Each drone has two booms, and each boom carries a lift motor at both ends. This is the lower half of a boom's covering: 600 a year.

Datum: the boom's middle; x across, y forward, z up, in mm. Two carbon tubes of 12 diameter run at x ±19, z 0, and end at y ±407. They carry all bending. Metal bridges round them reach out to x ±26.3 and down to z -7.3. The covering may be fixed to the bridges at y 44 and -62 only. The upper half meets it at z 0.

From below we must reach four motor screws at each end, with heads of 5.5 diameter on 25 circles round y ±389. Two motor controllers come out downward on plates of 30 x 72, centred at y ±290, with their outer faces at z -12. Each plate is screwed to a printed frame, which is bonded inside this lower half and slides along the tubes.

The plastic may be 40 K warmer or colder than when it was built. Customers carry the aircraft by its booms and lay them on gravel.

The tubes take the loads, so this shell needs toughness more than strength. Polycarbonate stands knocks better than ABS, and 0.7 mm of it vacuum-forms well in a female tool. At 600 a year the tool is well used.

The shell is a long slot shape, 890 x 56 mm and 12 mm deep. That clears the bridges at the sides and brings its floor flush with the controllers' plates. Round ends cover the tubes, 3° of draft lets it leave the tool, and a 10 mm radius along the lower edge avoids a corner that would form thin.

Plastic grows more than carbon. From the bond at y 44 to the furthest motor screw is 354 mm, and 354 x 70 x 10⁻⁶ x 40 = 0.99 mm. The eight screw holes are therefore 8.5 mm, with 1.5 mm of room round each head. The two controller windows are 30.6 x 72.6 mm and are routed together with the holes. Their plates ride along with the shell, so 0.3 mm all round is enough there: from its middle to its end, a plate and its window differ by only 36 x (70 - 23) x 10⁻⁶ x 40 = 0.07 mm.

The part in build123d (millimetres):

```python
"""Boom lower shell."""

import math
from functools import cache
from build123d import *

BOOM_WALL = 0.7
SEAM = 0.16
SLIP = 1.5
ROUTED_R, BURR_W, BURR_DEEP = 1.6, 0.6, 0.25  # corners of routed openings; their inner edge is scraped
BOLTS_Y = (44, -62)
PLUG_Y = -12
PLUG = (10, 32)
GUIDE_D = 4
GUIDE_OFFSET = 9
GUIDES_Y = (BOLTS_Y[0] - GUIDE_OFFSET, BOLTS_Y[1] + GUIDE_OFFSET)  # holes in the upper half only
BOOM_LONG, BOOM_W, BOOM_H, BOOM_R, BOOM_DRAFT = 890, 56, 24, 10, 3
ROTOR_Y = 389
LAMP_Y = 126
MOTOR_BASE_D, MOTOR_PCD = 32, 25  # the usual motor face, 4 x M3
ESC_Y = 290
SPREADER = (30, 72, 1)
BOLT_INSERT_D = 6
FAR = 1500


def block(x=(-FAR, FAR), y=(-FAR, FAR), z=(-FAR, FAR)):
    """A box between limits; a limit left out is open."""
    (x0, x1), (y0, y1), (z0, z1) = sorted(x), sorted(y), sorted(z)
    return Solid.make_box(x1 - x0, y1 - y0, z1 - z0, Plane((x0, y0, z0)))


def rod(d, start, end):
    way = Vector(end) - Vector(start)
    return Solid.make_cylinder(d / 2, way.length, Plane(start, z_dir=way))


def about(middle, size):
    return middle - size / 2, middle + size / 2


def prism(outline, z=(-60, 60)):
    """An upright prism on corners (x, y) or (x, y, radius)."""
    face = Face(Wire.make_polygon([(p[0], p[1], z[0]) for p in outline]))
    for p in outline:
        if len(p) > 2:
            face = face.fillet_2d(p[2], [face.vertices().sort_by_distance((p[0], p[1], z[0]))[0]])
    return Solid.extrude(face, (0, 0, z[1] - z[0]))


def window(x, y, r=ROUTED_R):
    """The corners of a rounded rectangle."""
    return [(x[0], y[0], r), (x[1], y[0], r), (x[1], y[1], r), (x[0], y[1], r)]


def half_space(side):
    return block(z=(side * SEAM / 2, side * FAR))


@cache
def boom_half(inset=0):
    """The upper half of a boom, as a solid."""
    with BuildPart() as half:
        with BuildSketch():
            SlotOverall(BOOM_LONG - 2 * inset, BOOM_W - 2 * inset, rotation=90)
        extrude(amount=BOOM_H / 2 - inset, taper=BOOM_DRAFT)
        fillet(half.edges().group_by(Axis.Z)[-1], BOOM_R - inset)
    return half.part


def grown(opening, by):
    """An upright opening made wider all round."""
    floor, box = opening.faces().sort_by(Axis.Z)[0], opening.bounding_box()
    return Solid.extrude(Face(floor.outer_wire().offset_2d(by)), (0, 0, box.size.Z))


def hole(d, x, y):
    return rod(d, (x, y, -60), (x, y, 60))


def skin(outside, inside, wall, keep, openings):
    """A formed skin: the outside less the room inside, trimmed and routed. inside gives that room at an inset."""
    with BuildPart() as formed:
        add(outside)
        add(inside(wall), mode=Mode.SUBTRACT)
        add(keep, mode=Mode.INTERSECT)
        add([opening for _, opening in openings], mode=Mode.SUBTRACT)
        scraped = inside(wall - BURR_DEEP)
        add([scraped & (keep & grown(opening, BURR_W)) for _, opening in openings], mode=Mode.SUBTRACT)
    return formed.part


MOTOR_HOLES = [(MOTOR_PCD / 2 * math.cos(math.radians(a)), MOTOR_PCD / 2 * math.sin(math.radians(a))) for a in (45, 135, 225, 315)]


def boom_openings(side):
    if side > 0:
        return [*(("motor window", hole(MOTOR_BASE_D + 2 * SLIP, 0, s * ROTOR_Y)) for s in (1, -1)), *(("thumb screw hole", hole(BOLT_INSERT_D + 0.5, 0, y)) for y in BOLTS_Y),
                *(("guide pin hole", hole(GUIDE_D + 0.5, 0, y)) for y in GUIDES_Y),
                ("socket window", prism(window(about(0, PLUG[0] + 1.4), about(PLUG_Y, PLUG[1] + 1.4)))), ("lamp hole", hole(3.4, 0, LAMP_Y))]
    return [*(("controller window", prism(window(about(0, SPREADER[0] + 0.6), about(s * ESC_Y, SPREADER[1] + 0.6), 3.3))) for s in (1, -1)),
            *(("motor screw hole", hole(5.5 + 2 * SLIP, x, s * ROTOR_Y + y)) for s in (1, -1) for x, y in MOTOR_HOLES)]


def boom_form(side, inset=0):
    return boom_half(inset) if side > 0 else boom_half(inset).mirror(Plane.XY)


side = -1

result = skin(boom_form(side), lambda inset: boom_form(side, inset), BOOM_WALL, half_space(side), boom_openings(side))
```
